Six balls lock a gripper to a robot; this cam, pushed by an air piston, drives them outward. Heights (mm) are from the mating face, positive forwards, with the cam back.

Requirements:
- Runs in a Ø44.5 bore from −11 to +21.5, with an O-ring at −7 that must stay on a plain cylinder throughout the 12.5 stroke.
- Ø12 balls at +13 rest at R23.7. They must reach their seats, at R27.16, after 10.5 of stroke; the rest is for wear.
- Without a tool, the balls must stay inside R27.86 at full stroke.
- Piston: Ø16 rod ending at −3.5 with an M6 thread; Ø35.97 sealed spigot from −23.5 to −16.5.
- Piston push 1,700 N; the balls must press outward with at least 5,000 N in all, greased.
- If the air fails, load on the balls must not drive the cam fully back.
- 1,500 a year.

The balls press on small spots, so the cam is 440C, turned, hardened, then ground on track, skirt and bore in one holding.

The track has four stages. A 45° lead from Ø36.8 moves the balls out quickly. An R3 ridge follows, then a 10° reverse taper down to a Ø41.5 waist. Last comes a 12° locking taper. With a friction of 0.1 it turns 1,700 N into 1,700 / tan 17.7° = 5,300 N outward, before seal drag.

Without air, the balls settle in the waist. The cam can go back past them only if they first move 0.16 outward, which the load prevents.

At full stroke the taper brings the balls to R27.59, inside the limit. The Ø44.46 skirt is 19.9 long, enough to cover the O-ring at both ends of the stroke. The locked balls press over the solid 7 mm web, not over the hollow skirt. The screw's head is sunk 6 deep in the front.

CAD program (CadQuery, mm):

```python
"""Cam. 45 degree lead, rounded ridge, reverse taper, locking taper, and a skirt that runs in the 44.5 mm bore.

With no air, load on the balls keeps them in the waist behind the ridge, and the tool stays on.

Here z = 0 is the cam's front face, which lies 9.5 in front of the mating face with the cam back."""

from math import radians, tan
import cadquery as cq

M4 = 4
M5 = 5
M6 = 6
M8 = 8
CLEAR = {M4: 4.5, M5: 5.5, M6: 6.6, M8: 9}
LEAD_L, LEAD_W = 1, 0.4  # lead-in for a seal
BOSS_BORE_D = 44.5
CAM_Z, CAM_FACE_D, CAM_HEAD_D, CAM_HEAD_L = 9.5, 36.8, 11, 6
CAM_RIDGE_D, CAM_BLEND, CAM_REVERSE, CAM_WAIST_D, CAM_TAPER = 42.5, 3, 10, 41.5, 12
CAM_T = 32.5
CAM_PLAY = 0.04
CAM_WEB = 7
CAM_BORE_D = 36
CAM_ROOT = 1.2
RIDGE_Z = (CAM_FACE_D - CAM_RIDGE_D) / 2
WAIST_Z = RIDGE_Z - (CAM_RIDGE_D - CAM_WAIST_D) / 2 / tan(radians(CAM_REVERSE))
ROD_END = CAM_Z - CAM_HEAD_L - CAM_WEB

CAM_D = BOSS_BORE_D - CAM_PLAY
CAM_TRACK = [(CAM_FACE_D, 0), (CAM_RIDGE_D, RIDGE_Z), (CAM_WAIST_D, WAIST_Z),
             (CAM_D, WAIST_Z - (CAM_D - CAM_WAIST_D) / 2 / tan(radians(CAM_TAPER))), (CAM_D, -CAM_T)]
CAM_HOLLOW = [(CAM_BORE_D + 2 * LEAD_W, -CAM_T), (CAM_BORE_D, LEAD_L - CAM_T), (CAM_BORE_D, ROD_END - CAM_Z)]
profile = [(0, 0), *CAM_TRACK, *CAM_HOLLOW, (0, ROD_END - CAM_Z)]

cam = (
    cq.Workplane("XZ")
    .polyline([(d / 2, z) for d, z in profile])
    .close()
    .revolve(360, (0, 0, 0), (0, 1, 0))
)

# A circular edge has its centre on the axis
cam = cam.edges(cq.selectors.NearestToPointSelector((0, 0, RIDGE_Z))).fillet(CAM_BLEND)
cam = cam.edges(cq.selectors.NearestToPointSelector((0, 0, ROD_END - CAM_Z))).fillet(CAM_ROOT)

cam = cam.faces(">Z").workplane(origin=(0, 0, 0)).cboreHole(CLEAR[M6], CAM_HEAD_D, CAM_HEAD_L)

result = cam
```
